A toggle clamp shuts the die of a casting machine. This link is one of two leaves that straddle a middle link and join the platen's pin to the knee pin.

From the platen pin's centre, with the knee along x:
- Pins 89.92 mm in diameter, at x = 0 and x = 310 mm. They must not turn in the link.
- Each pin is locked by a plate on the link's outer face, held by two M10 screws 58 mm from the pin toward the link's middle, 25 mm to either side of the centre line.
- A 4 mm oil tube runs from pin to pin on the outer face and needs one clip with an M6 stud.
- As the die opens, the opposite toggle's knee pin comes within 180 mm of this one, in the same plane.
- Load: 500 kN of compression, 200,000 times a year.
- The same piece must serve left and right, top and bottom. Needed: 240 a year.

Compression runs straight from pin to pin, so the link is a flat bar with two round ends. It is flame cut from 42CrMo4 plate, milled to 50 mm and bored; 240 a year don't pay for a forging die.

At 50 mm the pin presses with 500 kN / (90 x 50 mm) = 111 MPa. The platen end has a radius of 95 mm and the knee end 82 mm. Two knees then pass with 16 mm between them. The narrowest loaded section lies across the screw holes near the knee: (169 - 20) x 50 mm = 7,450 mm², or 67 MPa.

The bores are 90 mm, which leaves 0.08 mm to push the pins in. The M10 holes go right through, and the clip's M6 hole, halfway along and 35 mm off the centre line, is drilled 16 mm deep in both faces. Either face can therefore lie outward.

CAD program (CadQuery, mm):

```python
"""Outer link."""

from math import acos, cos, degrees, radians, sin
import cadquery as cq


def size(span):
    return span[1] - span[0]


def polar(r, angle, about=(0, 0)):
    return (about[0] + r * cos(radians(angle)), about[1] + r * sin(radians(angle)))


SIDES = (-1, 1)  # the link's two faces, toward -y and +y
LINK_1 = 310
MAIN_PIN = 90
OUTER_LEAF_Y = (261.5, 311.5)
KEEPER_AT = 58
KEEPER_SCREWS = (-25, 25)
LINK_CLIP = (LINK_1 / 2, 35)


def keeper_holes(pin, toward):
    return [(pin[0] + toward * KEEPER_AT, pin[1] + z) for z in KEEPER_SCREWS]


def make_outer_link():
    near, far = (0, 0), (LINK_1, 0)
    near_r, far_r = 95, 82
    tangent = degrees(acos((near_r - far_r) / LINK_1))
    link = (
        cq.Workplane("XZ")
        .moveTo(*polar(near_r, tangent, near))
        .lineTo(*polar(far_r, tangent, far))
        .threePointArc(polar(far_r, 0, far), polar(far_r, -tangent, far))
        .lineTo(*polar(near_r, -tangent, near))
        .threePointArc(polar(near_r, 180, near), polar(near_r, tangent, near))
        .close()
        .pushPoints([near, far])
        .circle(MAIN_PIN / 2)
        .pushPoints(keeper_holes(near, 1) + keeper_holes(far, -1))
        .circle(10 / 2)
        .extrude(size(OUTER_LEAF_Y) / 2, both=True)
    )
    for s in SIDES:  # either face takes the oil line's clip
        clip_hole = (
            cq.Workplane("XZ", origin=(0, s * size(OUTER_LEAF_Y) / 2, 0))
            .pushPoints([LINK_CLIP])
            .circle(6 / 2)
            .extrude(s * 16)
        )
        link = link.cut(clip_hole)
    return link


result = make_outer_link()
```
